Three identical members tie the two side rails at the top of a cabinet frame: one at the front, one at the rear, one along an inner wall. The side rails' facing edges are 225 mm apart and 19.3 mm high, with their upper edge right under the roof. At front and rear, an end panel lies flat against the member and is held by two M4 screws, 70 mm each side of the centre line and 9.5 mm above the rails' lower edge. The screws are driven from outside and nothing can be held behind them. At the front, the next frame part begins 13 mm behind the panel. Until the covers are on, these members keep the top square, against about 50 N of handling force at a corner. Indoor use; 1,800 a year.

A flat strip would hold the panel but do little to keep the top square. I fold a channel from 1.5 mm DC01: a web 19.3 mm high to match the side rails, and two flanges that make it 11.3 mm deep, inside the 13 mm available at the front.

The ends are cut square at 225 mm and welded to the side rails' edges. Two 5.4 mm holes in the web take M4 clinch nuts, so the panel screws need no hand behind them. The web has about 13 mm of flat between its bends, and a nut is 7.9 mm across.

The member on the inner wall has the same holes and leaves them empty, which keeps all three to one part. The blank is laser-cut; the second flange is bent with a gooseneck punch, because the first one stands in a straight punch's way. Zinc plating follows.

The model, in FreeCAD:

```python
"""Cross rail."""

import FreeCAD as App
import Part
from FreeCAD import Vector

WIDTH = 250
HEIGHT = 868
HALF = WIDTH / 2
SKIN_T = 1.2
FRAME_T = 1.5
CLINCH = {4: (5.4, 7.9, 2), 5: (6.4, 8.7, 2), 6: (8.7, 11, 4)}  # self-clinching nuts: hole, body, height
INNER = HALF - SKIN_T
CEILING = HEIGHT - SKIN_T
END_SCREW_X = 70
RAIL_X, RAIL_Z = 112.5, 847.5
RAIL_D, RAIL_H = INNER - RAIL_X, CEILING - RAIL_Z
TOP_SCREW_Z = 857


def rounded_bar(x, z0, z1, radius):
    """A bar along y from the rail's open side to x, its two long edges at x rounded."""
    bar = Part.makeBox(x + RAIL_D, length, z1 - z0, Vector(-RAIL_D, -length / 2, z0))
    edges = [e for e in bar.Edges
             if abs(e.CenterOfMass.x - x) < 1e-4 and abs(e.CenterOfMass.y) < 1e-4
             and abs(e.Length - length) < 1e-4]
    return bar.makeFillet(radius, edges)


length = 2 * RAIL_X
screws = (-END_SCREW_X, END_SCREW_X)

outside = rounded_bar(0, 0, RAIL_H, 2 * FRAME_T)
inside = rounded_bar(-FRAME_T, FRAME_T, RAIL_H - FRAME_T, FRAME_T)
channel = outside.cut(inside)

for y in screws:
    hole = Part.makeCylinder(CLINCH[4][0] / 2, 8, Vector(0, y, TOP_SCREW_Z - RAIL_Z), Vector(-1, 0, 0))
    channel = channel.cut(hole)

result = channel.removeSplitter()
Part.show(result)
```
